A round robot vacuum, 350 mm across, feels obstacles with a bumper over its front half. This part is the bumper's lower edge and its guide.

Datum: robot centre, floor z 0, nose toward −y.

- Bumper shell: stands on this part at z 28.2, radius 170.2 to 172.4, and ends at y 3.5.
- Travel: 4 mm toward +y, and this part sets both ends of it.
- Two fixed guide pins, 5.4 across, at (±50, −138). The ledge round them is at z 25.8; washers close them at z 28.5.
- Two springs, 6 across, at x ±50, z 32, push toward −y from y −130, 3 N in all.
- Two light gates at (±37, −120.5), slots 3.4 wide, open upward from z 30. A push must interrupt them.
- Body wall behind: radius 158.5. Across the nose, from x −95 to 95, it is cut down to z 25.8, so parts of the bumper can reach in over it.
- Dust, knocks against furniture at 0.3 m/s. 50,000 a year.

One ABS moulding can be edge, slide and switch flag together, so the bumper's position depends on no fitting. It is pulled upward.

The visible rim runs from z 23.5 to 31.3 at radius 175. It rises outside the bumper's foot and hides the joint. Behind it a flange 2.2 mm thick reaches in to radius 163. Pushed back by 4 mm, it still clears the body wall by 1.3 mm at x ±95, where that wall first stands higher than the flange.

Two ears reach back to the springs. Each has a slot 5.8 mm wide with 3.6 mm between its end centres. Together with 0.4 mm of play on the pin, that gives the 4 mm of travel, and the slot's ends are the stops. Between ledge and washer the flange has 0.5 mm of play, so it slides freely.

A lip on each ear takes the spring. A flag 1.4 mm thick stands in the gate's slot. At rest it stops short of the gate's middle; pushed, it passes it.

CAD program (FreeCAD, mm):

```python
"""Bumper strip."""

import math
import FreeCAD as App
import Part
from FreeCAD import Vector

WALL = 2.2
DRAFT, STEEP = 1, 0.5  # degrees: usual, and on deep walls
SIDES = (1, -1)  # the robot's left, then its right
ROBOT_R = 175
RIM_Z = 23.5
BUMPER_END_Y = 3.5
BUMPER_TRAVEL = 4
BUMPER_FOOT_R = 172.4
STRIP_TOP_Z, STRIP_FLANGE_Z, STRIP_INNER_R = 31.3, 26, 163
STRIP_SEAT_Z = STRIP_FLANGE_Z + WALL
GUIDE_X = 50
GUIDE_Y = -138
GUIDE_D = 5.4
EAR_Y = -130
BUMPER_SPRING_Z = 32
GATE_X = 37


def rect(x0, x1, y0, y1, z):
    return Part.makePolygon([Vector(x0, y0, z), Vector(x1, y0, z), Vector(x1, y1, z), Vector(x0, y1, z), Vector(x0, y0, z)])


def prism(x0, x1, y0, y1, start, end, draft=DRAFT):
    """A block along Z that has the full rectangle at start and narrows toward end by the draft."""
    x0, x1 = sorted((x0, x1))
    t = (end - start) * math.tan(math.radians(draft))
    return Part.makeLoft([rect(x0, x1, y0, y1, start), rect(x0 + t, x1 - t, y0 + t, y1 - t, end)], True, True)


def slot(x, y0, y1, w, z):
    """The face of a slot along Y, with its end centres at y0 and y1."""
    r = w / 2
    a, b = Vector(x + r, y0, z), Vector(x + r, y1, z)
    c, d = Vector(x - r, y1, z), Vector(x - r, y0, z)
    return Part.Face(Part.Wire([
        Part.LineSegment(a, b).toShape(),
        Part.Arc(b, Vector(x, y1 + r, z), c).toShape(),
        Part.LineSegment(c, d).toShape(),
        Part.Arc(d, Vector(x, y0 - r, z), a).toShape(),
    ]))


def turned(points, r, corner):
    """A profile (radius, z), revolved about Z, with the arc of radius r about corner between its last and first points."""
    points = [Vector(0, y, z) for y, z in points]
    lean = math.atan2(points[-1].z - corner[1], points[-1].y - corner[0])
    middle = (lean + math.pi / 2) / 2
    through = Vector(0, corner[0] + r * math.cos(middle), corner[1] + r * math.sin(middle))
    edges = [Part.LineSegment(a, b).toShape() for a, b in zip(points, points[1:])]
    edges.append(Part.Arc(points[-1], through, points[0]).toShape())
    return Part.Face(Part.Wire(edges)).revolve(Vector(0, 0, 0), Vector(0, 0, 1), 360)


FAR = 200  # beyond every wall of the robot

inner, guides = BUMPER_FOOT_R + 0.1, GUIDE_D + 0.4

# Rounded top edge of the outer wall
round_r = 0.5
lean = math.atan2(0.15, STRIP_TOP_Z - RIM_Z)
round_x = ROBOT_R - 0.15 - round_r * math.tan(math.pi / 4 - lean / 2)
round_z = STRIP_TOP_Z - round_r

strip = turned([(round_x, STRIP_TOP_Z), (inner + 0.1, STRIP_TOP_Z), (inner, STRIP_SEAT_Z), (STRIP_INNER_R, STRIP_SEAT_Z),
                (STRIP_INNER_R, STRIP_FLANGE_Z), (inner, STRIP_FLANGE_Z), (inner + 0.1, RIM_Z), (ROBOT_R, RIM_Z),
                (round_x + round_r * math.cos(lean), round_z + round_r * math.sin(lean))], round_r, (round_x, round_z))
strip = strip.common(prism(-FAR, FAR, -FAR, BUMPER_END_Y, RIM_Z, STRIP_TOP_Z))

for s in SIDES:
    # Ear with the guide slot, the spring's lip and the flag for the light gate
    x0, x1 = sorted((s * (GATE_X - 4), s * (GUIDE_X + 8)))
    ear = Part.makeBox(x1 - x0, EAR_Y + FAR, WALL, Vector(x0, -FAR, STRIP_FLANGE_Z))
    ear = ear.common(Part.makeCylinder(STRIP_INNER_R + 2, WALL, Vector(0, 0, STRIP_FLANGE_Z)))
    lip = prism(x0, x1, EAR_Y - 2, EAR_Y, STRIP_SEAT_Z, BUMPER_SPRING_Z + 4, STEEP)
    flag = prism(s * GATE_X - 0.7, s * GATE_X + 0.7, EAR_Y - 1, EAR_Y + 8, STRIP_FLANGE_Z, BUMPER_SPRING_Z + 4, STEEP)
    strip = strip.fuse(ear).fuse(lip).fuse(flag).removeSplitter()

    strip = strip.cut(prism(s * GATE_X - 1, s * GATE_X + 1, EAR_Y - 0.1, EAR_Y + 9, STRIP_FLANGE_Z, BUMPER_SPRING_Z - 1))
    guide = slot(s * GUIDE_X, GUIDE_Y - BUMPER_TRAVEL + 0.2, GUIDE_Y - 0.2, guides, STRIP_FLANGE_Z)
    strip = strip.cut(guide.extrude(Vector(0, 0, WALL)))

result = strip.removeSplitter()
Part.show(result)
```
